Above each hand port of a wafer stocker, a hand could reach up behind the outer cover and over the shut shutter, to the crane. Design the piece that closes this way.

Measure back from the frame's front face, and up from the opening's top edge. The cover's back lies at 0. The shutter blade's front face runs at 35 mm, and shut, its top stands 18 mm up. The blade's rubber closing edge, 250 mm long, bulges forward to 33 mm and passes your piece on every stroke. Two steel uprights, 30 mm deep, stand 275 mm apart. On their backs, from 30 mm on, sit the blade's plastic guides, 255 mm apart.

Leave no gap over 3.5 mm toward the blade, touch neither blade nor rubber, and don't hang into the opening. The only load is a hand's push. The air is that of a cleanroom at 20 to 24 °C. We need 60 a year.

The gap to close is 35 mm deep, from the cover to the blade. A flat plate does it, laser-cut from 4.76 mm S235, welded to both uprights and powder coated with the frame. It needs no bend.

Its underside is level with the opening's top edge, so the shut blade laps it and nothing hangs in the way of a lot.

The plate has two widths. Between the uprights it is 274.8 mm wide, which leaves 0.1 mm a side for welding. This part stops at 29 mm, 1 mm before the guides. From there a tongue 250 mm wide goes on between the guides, with 2.5 mm a side.

The tongue ends at 31.5 mm. That leaves 35 − 31.5 = 3.5 mm to the blade, the most allowed, and 33 − 31.5 = 1.5 mm to the passing rubber. A deeper tongue would close the gap further but risk rubbing, which sheds particles near open wafers.

The model, in CadQuery:

```python
"""Port lintel."""

import cadquery as cq

BAR = 30
SHELF_T = 4.76

PORT_PITCH = 305
PORT_WIDTH = 254
SHUTTER_Y = 35
EDGE_LENGTH = PORT_WIDTH - 4
LINTEL_DEPTH = SHUTTER_Y - 3.5
WELD_GAP = 0.1

lintel = cq.Workplane("XY").box(
    PORT_PITCH - BAR - 2 * WELD_GAP, BAR - 1, SHELF_T, centered=(True, False, False)
)
edge = cq.Workplane("XY").box(
    EDGE_LENGTH, LINTEL_DEPTH, SHELF_T, centered=(True, False, False)
)

result = lintel.union(edge)
```
